Design the body of a car's clutch master cylinder, 300,000 a year. Datum: its flange face, square to the bore.

- In front: a PA6-GF30 sleeve, 27.1 mm across, stands in a 30 mm bore from 1.2 to 36 mm. An O-ring 27 x 2 seals it, and a band 31.5 mm across is welded into the bore's last 3 mm, where draft has opened it to 30.8 mm: a bite of 0.35 mm a side.
- Behind: a lip seal seats at 24.4 mm diameter, 3.5 to 8 mm deep. A spacer ring, pressed into the 30 mm bore, fills the 4.7 mm between seal and sleeve; its washer, 24.35 mm across and 2.3 mm thick, plugs the seat. A 19.05 mm piston moves its nose from 9.5 to 39.5 mm deep against a spring 12.2 mm across, of 1 mm wire, 57 mm long at rest.
- Two steel studs, 70 mm apart, have 10 mm feet 12 mm deep and pull 570 N each.
- Reservoir hose, 7.5 mm bore, feeding in front of the seal, between it and the sleeve.
- Pipe plug on the axis: nose 6.3, neck 9.6, bead 12.8 mm; O-ring 6 x 2; two 1.3 mm wire legs hold it.

Room: a 40 mm hole in front, 65 mm depth behind. DOT 4 at 40 bar, -40 to 120 °C.

PA6-GF30 can be welded to the sleeve and moulded over the studs, which saves fitting them. The chamber is 19.6 mm across at its floor with a 3 mm wall: 4 × 19.6 / (2 × 3) = 13 MPa at 40 bar.

The chamber has draft, so six ribs with undrafted crests at 19.25 mm guide the piston instead. A 14 mm pilot on the floor keeps the spring straight, and the outlet runs through it.

The refill channel lies parallel to the bore, so it is drawn the same way, and meets the inlet barb beyond the seal. The flange is 9 mm thick but cored from its edge into two plates, because a solid slab would sink. Bosses behind it cover the studs' feet with 2 mm of plastic.

Two round-bottomed slots cross the outlet socket for the wire legs. Sharp bottoms would raise the stress where the pipe's thrust passes.

The part in CadQuery (millimetres):

```python
"""Housing."""

from math import cos, radians, sin, tan
import cadquery as cq

DRAFT = 0.6
SLOPE = tan(radians(DRAFT))
STROKE = 30
STUD_SPAN, STUD_ANGLE, LOBE_R = 70, -50, 13
STUD_X, STUD_Y = STUD_SPAN / 2 * cos(radians(STUD_ANGLE)), STUD_SPAN / 2 * sin(radians(STUD_ANGLE))
EDGE_ANGLE, CORNER_ANGLE, CORNER_R, BLEND_R = 63, 43, 6, 20
EDGE_OFFSET = LOBE_R - STUD_SPAN / 2 * cos(radians(EDGE_ANGLE - STUD_ANGLE))
FLANGE_T, FRONT_PLATE, POCKET_T = 9, 3.2, 3.5
POCKETS = [(-21, -1), (1, 29), (30.2, 36)]  # from and to, across the flange
HUB_R, BOSS_R, SPINE_T = 17, 8, 4  # what the pockets leave standing
BOSS_D, BOSS_H = 15.6, 5  # behind the flange, round each stud's foot
LOBE_SLOT_R, LOBE_SLOT_W, LOBE_SLOT_ARC = 9.4, 2.6, 110  # coring behind each stud
RING_D, RING_H = 40, 1
BARREL_D = 34.5
BARREL_END = 36
WIDE_D, GALLERY_D, SEAT_D, CHAMBER_D, BODY_D = 30, 27, 24.4, 19.6, 25.6
GUIDE_D, RIBS, RIB_W = 19.25, 6, 2.8  # polished ribs in chamber and sleeve guide the piston; their crests have no draft
SEAL_H = 4
KNOB_H = 0.7
KNOB_SQUEEZE = 0.2
WASHER_T = 2.3
SEAL_Z = -3.5
STEP_Z = SEAL_Z + WASHER_T
SEAT_Z = SEAL_Z - SEAL_H - KNOB_H + KNOB_SQUEEZE
NOSE_Z = SEAT_Z - 1.5
FLOOR_Z = NOSE_Z - STROKE
PILOT_D, PILOT_H = 9.2, 14
SOCKET_D, SOCKET_END, CLIP_Z, CLIP_TURN = 22.5, -57, -50, -57
PLUG_D, PLUG_NOSE_D, PLUG_NOSE_L = 13, 6.5, 2.5  # for a plug with nose 6.3, shoulder 9.4, bead 12.8 and neck 9.6
OUTLET_D, WAIST_D, SLOT_FLOOR = 4, 17.6, 4.9
ORING_CORD = 2
ORING_SEAT_D = 9.5
ORING_Z = -43
CLIP_WIRE = 1.3
INLET_Z, INLET_L, INLET_ROOT_D, INLET_D, INLET_BORE, HOSE_L, BARB_D, BARB_L = -19.5, 26, 10.5, 8, 4, 14, 9.2, 4
CHANNEL_T, CHANNEL_ARC, CHANNEL_BOSS_D = 1.6, 10, 14
CHANNEL_R = (WIDE_D - CHANNEL_T) / 2 - 0.05
INLET = cq.Plane((-CHANNEL_R, 0, INLET_Z), (0, 1, 0), (0, 0, 1))  # its y runs out along the inlet
STUD_D = 8
STUD_L = 43.5
THREAD_TO = 39
STUD_COLLAR_D, STUD_COLLAR_T, STUD_SHOULDER_D, POINT_D, TIP_D = 14.5, 1.2, 10.5, 6.4, 3
FOOT_D, FOOT_L, FOOT_GROOVE_D, FOOT_GROOVE_W, FOOT_GROOVE_Z = 10, 12, 8, 1.6, (-8.8, -5.8, -2.8)
LIP_OUT = 0.3


def section(*points):
    """Polygon from (x, y) or (x, y, corner radius)."""
    sketch = cq.Sketch().face(cq.Wire.makePolygon([cq.Vector(p[0], p[1], 0) for p in points], close=True))
    for x, y, corner in [p for p in points if len(p) == 3]:
        sketch = sketch.reset().vertices(cq.selectors.NearestToPointSelector((x, y, 0))).fillet(corner)
    return sketch.reset()


def turned(*points, plane="XZ"):
    """Solid turned about the plane's y axis, from (radius, z) or (radius, z, corner radius)."""
    return cq.Workplane(plane).placeSketch(section(*points)).revolve(360, (0, 0, 0), (0, 1, 0))


def twice(tool, angle=0):
    """The tool turned by an angle about the housing's axis, and once more opposite."""
    tool = tool.rotate((0, 0, 0), (0, 0, 1), angle)
    return tool.union(tool.rotate((0, 0, 0), (0, 0, 1), 180))


def arc_slot(workplane, radius, width, arc):
    """Outline of a slot along an arc round the workplane's origin, with its middle on the x axis."""
    a = radians(arc / 2)
    inner, outer = radius - width / 2, radius + width / 2
    cap_x = radius * cos(a) - width / 2 * sin(a)
    cap_y = radius * sin(a) + width / 2 * cos(a)
    return (
        workplane.moveTo(inner * cos(a), -inner * sin(a))
        .threePointArc((inner, 0), (inner * cos(a), inner * sin(a)))
        .threePointArc((cap_x, cap_y), (outer * cos(a), outer * sin(a)))
        .threePointArc((outer, 0), (outer * cos(a), -outer * sin(a)))
        .threePointArc((cap_x, -cap_y), (inner * cos(a), -inner * sin(a)))
        .close()
    )


def wide_r(z):
    """Radius of the housing's wide bore."""
    return WIDE_D / 2 + (z - SEAL_Z) * SLOPE


def flange_outline():
    """Six-sided outline with a lobe round each stud."""
    side = STUD_X + LOBE_R
    edge, corner = radians(EDGE_ANGLE), radians(CORNER_ANGLE)
    blend = EDGE_OFFSET / cos((edge - corner) / 2)
    half = [
        (blend * cos((edge + corner) / 2), blend * sin((edge + corner) / 2), BLEND_R),
        (side, (EDGE_OFFSET - side * cos(corner)) / sin(corner), CORNER_R),
        (side, (-EDGE_OFFSET - side * cos(edge)) / sin(edge), LOBE_R),
    ]
    return section(*half, *[(-x, -y, r) for x, y, r in half])


def flange_blank():
    """Slab of the flange's thickness; its back has draft to both sides."""
    back = STUD_SPAN * SLOPE - FLANGE_T
    return (
        cq.Workplane("YZ")
        .polyline([(-STUD_SPAN, 0), (-STUD_SPAN, back), (0, -FLANGE_T), (STUD_SPAN, back), (STUD_SPAN, 0)])
        .close()
        .extrude(STUD_SPAN, both=True)
    )


def flange_pockets():
    """The three pockets on one side of the flange."""
    pockets = cq.Workplane("YZ", origin=(STUD_X + LOBE_R, 0, 0))
    for start, end in POCKETS:
        pockets = pockets.moveTo((start + end) / 2, -FRONT_PLATE - POCKET_T / 2).rect(end - start, POCKET_T)
    pockets = pockets.extrude(-2 * STUD_X - LOBE_R, taper=DRAFT)
    # a spine from stud to stud, and what lies in the lee of hub and bosses
    spine = [(SPINE_T / 2 + y * STUD_X / STUD_Y, y) for y in (STUD_Y + BOSS_R + 0.3, 0, HUB_R + 0.3, -STUD_Y)]
    standing = (
        cq.Workplane()
        .circle(HUB_R)
        .extrude(-FLANGE_T)
        .pushPoints([(STUD_X, STUD_Y), (-STUD_X, -STUD_Y)])
        .circle(BOSS_R)
        .extrude(-FLANGE_T)
        .polyline([(-STUD_SPAN, STUD_Y), (STUD_X, STUD_Y), (STUD_X + 1, STUD_Y + BOSS_R), *spine[:2], (1, HUB_R), *spine[2:],
                   (BOSS_R - 2 - STUD_X, -STUD_Y), (BOSS_R - 2 - STUD_X, LOBE_R - STUD_Y), (-STUD_SPAN, LOBE_R - STUD_Y)])
        .close()
        .extrude(-FLANGE_T)
    )
    return pockets.cut(standing)


def lobe_slot():
    """Coring in the back of a lobe."""
    back = cq.Workplane(origin=(STUD_SPAN / 2, 0, -FLANGE_T))
    return arc_slot(back, LOBE_SLOT_R, LOBE_SLOT_W, LOBE_SLOT_ARC).extrude(FLANGE_T - FRONT_PLATE, taper=1)


def guide_ribs(root, tip):
    """Ribs along a bore, from z = root to z = tip; their flanks have draft, their crests lie on a true cylinder."""
    return (
        cq.Workplane(origin=(0, 0, root))
        .polarArray(GUIDE_D / 2 + 0.6, 0, 360, RIBS)
        .rect(RIB_W, RIB_W)
        .extrude(tip - root, taper=DRAFT)
        .cut(cq.Workplane(origin=(0, 0, root)).circle(GUIDE_D / 2).extrude(2 * abs(root)))
    )


def housing_bore():
    """Sleeve seat, refill gallery, seal seat with its lead-in, ribbed pressure chamber with the spring's pilot, and the refill channel."""
    bore = turned((0, BARREL_END), (wide_r(BARREL_END) + 0.3, BARREL_END), (wide_r(BARREL_END - 0.8), BARREL_END - 0.8),
                  (WIDE_D / 2, SEAL_Z), (GALLERY_D / 2 + 0.1, SEAL_Z), (GALLERY_D / 2, STEP_Z),
                  (SEAT_D / 2 + LIP_OUT + 0.2, STEP_Z), (SEAT_D / 2 + 0.05, STEP_Z - 1.3), (SEAT_D / 2, SEAT_Z),
                  (CHAMBER_D / 2 + (SEAT_Z - FLOOR_Z) * SLOPE, SEAT_Z), (CHAMBER_D / 2, FLOOR_Z, 0.5),
                  (PILOT_D / 2 + 0.2, FLOOR_Z), (PILOT_D / 2, FLOOR_Z + PILOT_H, 1), (0, FLOOR_Z + PILOT_H))
    step = cq.Workplane(cq.Plane((0, 0, STEP_Z), (-1, 0, 0), (0, 0, 1)))
    channel = arc_slot(step, CHANNEL_R, CHANNEL_T, CHANNEL_ARC).extrude(INLET_Z - STEP_Z, taper=DRAFT)
    return bore.cut(guide_ribs(FLOOR_Z, SEAT_Z)).union(channel)


def socket_bore():
    """Outlet hole, pilot bore for the plug's nose, O-ring seat, lead-in and the room for the plug's bead."""
    top, seat, seat_r = FLOOR_Z + PILOT_H, ORING_Z + ORING_CORD / 2, ORING_SEAT_D / 2
    return turned((0, top), (OUTLET_D / 2, top), (OUTLET_D / 2 + PILOT_H * SLOPE, seat + PLUG_NOSE_L + 0.6),
                  (PLUG_NOSE_D / 2, seat + PLUG_NOSE_L), (PLUG_NOSE_D / 2, seat), (seat_r, seat), (seat_r + 0.03, seat - 3.5),
                  (PLUG_D / 2, CLIP_Z + 2.3), (PLUG_D / 2 + 0.1, SOCKET_END + 0.6), (PLUG_D / 2 + 0.6, SOCKET_END), (0, SOCKET_END))


def clip_slot():
    """Round-bottomed slot for one leg of the clip."""
    width = CLIP_WIRE + 0.2
    depth = SOCKET_D / 2
    mouth = width / 2 + 0.3
    root = mouth - depth / tan(radians(88.5))
    return (
        cq.Workplane("YZ", origin=(-SOCKET_D, 0, 0))
        .center(SLOT_FLOOR + width / 2, CLIP_Z)
        .circle(width / 2)
        .extrude(2 * SOCKET_D)
        .polyline([(0, -root), (depth, -mouth), (depth, mouth), (0, root)])
        .close()
        .extrude(2 * SOCKET_D)
    )


def inlet_bore():
    return turned((0, 0), (INLET_BORE / 2, 0), (INLET_BORE / 2 + INLET_L * SLOPE, INLET_L), (0, INLET_L), plane=INLET)


def ring_groove(d, z, width):
    """Groove that is rolled down to diameter d."""
    return turned((d / 2, z), (2 * d, z), (2 * d, z + width), (d / 2, z + width))


def make_stud():
    """Collar on z = 0; the foot is moulded into the flange, where its head (knurled, but drawn plain) and two ribs take the pedal's thrust."""
    stud = turned((0, -FOOT_L), (FOOT_D / 2, -FOOT_L, 0.4), (FOOT_D / 2, 0),
                  (STUD_COLLAR_D / 2, 0), (STUD_COLLAR_D / 2, STUD_COLLAR_T, 0.4), (STUD_SHOULDER_D / 2 + 0.4, STUD_COLLAR_T),
                  (STUD_SHOULDER_D / 2, STUD_COLLAR_T + 0.5), (STUD_D / 2, STUD_COLLAR_T + 0.5, 0.8), (STUD_D / 2, THREAD_TO - 1),
                  (POINT_D / 2, THREAD_TO), (POINT_D / 2, STUD_L - 2.2), (TIP_D / 2, STUD_L), (0, STUD_L))
    for z in FOOT_GROOVE_Z:
        stud = stud.cut(ring_groove(FOOT_GROOVE_D, z, FOOT_GROOVE_W))
    return stud


root_r = BARREL_D / 2 + BARREL_END * SLOPE
stud_boss = cq.Workplane(origin=(STUD_SPAN / 2, 0, 1 - FLANGE_T)).circle(BOSS_D / 2).extrude(-1 - BOSS_H, taper=1)
housing = (
    cq.Workplane()
    .placeSketch(flange_outline())
    .extrude(-FLANGE_T)
    .intersect(flange_blank())
    .cut(twice(flange_pockets()))
    .cut(twice(lobe_slot(), STUD_ANGLE))
    .union(twice(stud_boss, STUD_ANGLE))
)

# barrel, pressure body and outlet socket
housing = housing.union(
    turned((0, BARREL_END), (BARREL_D / 2, BARREL_END), (root_r, RING_H, 0.6), (RING_D / 2 - 0.3, RING_H), (RING_D / 2, 0),
           (HUB_R - 0.5, -1), (HUB_R - 0.5, 1 - FLANGE_T), (BODY_D / 2 + 0.3, -FLANGE_T - 3, 3),
           (BODY_D / 2, FLOOR_Z - 1, 2), (WAIST_D / 2, FLOOR_Z - 5, 1), (SOCKET_D / 2, CLIP_Z + 2.3, 1),
           (SOCKET_D / 2, SOCKET_END, 0.8), (0, SOCKET_END))
)

# the seam along the barrel is a fine ridge
seam = cq.Face.makeFromWires(cq.Wire.makeCircle(0.55, cq.Vector(root_r - 0.4, 0, RING_H), cq.Vector(0, 0, 1)))
ridge = cq.Solid.extrudeLinear(seam, cq.Vector(-SLOPE, 0, 1).normalized() * (BARREL_END - RING_H))
housing = housing.union(cq.Workplane(obj=ridge))

# inlet, on a boss round the refill channel
boss_r, boss_end = CHANNEL_BOSS_D / 2, INLET_Z - INLET_ROOT_D / 2 - 2
boss = turned((0, 1 - FLANGE_T), (boss_r, 1 - FLANGE_T), (boss_r, boss_end + 3, 2), (boss_r - 6, boss_end - 3), (0, boss_end - 3))
inlet = turned((0, -2), (INLET_ROOT_D / 2, -2), (INLET_ROOT_D / 2, INLET_L - HOSE_L),
               (INLET_D / 2, INLET_L - HOSE_L, 1), (INLET_D / 2, INLET_L - BARB_L - 0.6),
               (BARB_D / 2, INLET_L - BARB_L), (INLET_D / 2 - 0.6, INLET_L), (0, INLET_L), plane=INLET)
housing = housing.union(boss.translate((boss_r - HUB_R - 0.3, 0, 0))).union(inlet)

housing = (
    housing.cut(housing_bore())
    .cut(socket_bore())
    .cut(inlet_bore())
    .cut(twice(clip_slot(), CLIP_TURN))
    .cut(twice(make_stud().translate((STUD_SPAN / 2, 0, 0)), STUD_ANGLE))
)

result = housing
```
